- Purpose: the upper part of the band round a driverless forklift's tail. It takes the knocks from pallets and rack posts, and carries a scanner's shelf at each corner.
- Plan line of the outside, which the band below shares (x from the tail, y from the centre line, mm): corners (−53, 0) R1500, (74, ±474) R130, (155, ±540) R130. The cover above follows it across the tail, but its sides lean in and stand 5 to 7 inside it.
- It ends on both sides against side plates whose rear edges stand at x 343 up to a height of 325. From there up the plates reach back to x 262, over the band's top edge.
- Heights above the floor: the lower band's top edge is at 164, the cover's rim at 326.5. At each corner the lower band is notched from its top edge down to 115, between x 70 and 169, for the scanner's plug.
- The shelves, 20 thick, join the outside from 164 up.
- 300 trucks a year, indoors.

A band that is struck, and that other parts are welded to, wants thick mild steel: S235, 12 thick. It is cut as a straight strip and rolled. The tightest inside radius is 130 − 12 = 118, about ten times the thickness, which rolls cold without trouble. One rolled strip also saves the upright seams that a tail made of flat pieces would have at every corner.

The strip is 161 high, from 164 to 325, and so fits under the side plates' step and leaves 1.5 under the cover's rim. Its lower edge is plain, butts on the band below and closes the two plug notches on top; the seam can be ground flush. It has no holes: the shelves are welded straight to its outside, and its ends are square, to butt on the side plates at x 343.

The model, in OpenSCAD:

```openscad
// Upper skirt.

$fn = 96;

HALF_WIDTH = 540;
SIDE_T = 12;
SKIRT_TOP = 325;
SKIRT_END = 343;
SCANNER_SHELF_Z = 164;

// The tail in plan
tail = 0;
crown = 1500;
angle = 15;
inner_x = 74;
inner_r = 130;
outer_x = 155;
outer_r = 130;

apex = tail - crown * (1 / cos(angle) - 1);
inner_y = (inner_x - apex) / tan(angle);

// From the right side round to the left: corners with their radii
corners = [
    [SKIRT_END, -HALF_WIDTH, 0],
    [outer_x, -HALF_WIDTH, outer_r],
    [inner_x, -inner_y, inner_r],
    [apex, 0, crown],
    [inner_x, inner_y, inner_r],
    [outer_x, HALF_WIDTH, outer_r],
    [SKIRT_END, HALF_WIDTH, 0]
];

// Direction of the outward normal of the side from p to q
function normal(p, q) = atan2(q.y - p.y, q.x - p.x) + 90;

// Arc that rounds corner p between the normals a and b, moved in by inset
function corner_arc(p, a, b, inset) =
    let (
        middle = (a + b) / 2,
        reach = p[2] / cos((a - b) / 2),
        centre = [p.x - reach * cos(middle), p.y - reach * sin(middle)],
        steps = $fn / 2
    )
    [for (i = [0:steps])
        let (t = a + (b - a) * i / steps)
        centre + (p[2] - inset) * [cos(t), sin(t)]];

// The rounded line of the tail, moved in by inset
function tail_line(inset) = [
    [SKIRT_END, -HALF_WIDTH + inset],
    for (k = [1:len(corners) - 2])
        each corner_arc(corners[k],
                        normal(corners[k - 1], corners[k]),
                        normal(corners[k], corners[k + 1]),
                        inset),
    [SKIRT_END, HALF_WIDTH - inset]
];

function reversed(points) = [for (i = [len(points) - 1:-1:0]) points[i]];

module skirt_strip(thickness) {
    polygon(concat(tail_line(0), reversed(tail_line(thickness))));
}

// The skirt is rolled as two strips, butt welded at the shelves' level and ground flush
translate([0, 0, SCANNER_SHELF_Z])
    linear_extrude(height = SKIRT_TOP - SCANNER_SHELF_Z)
        skirt_strip(SIDE_T);
```
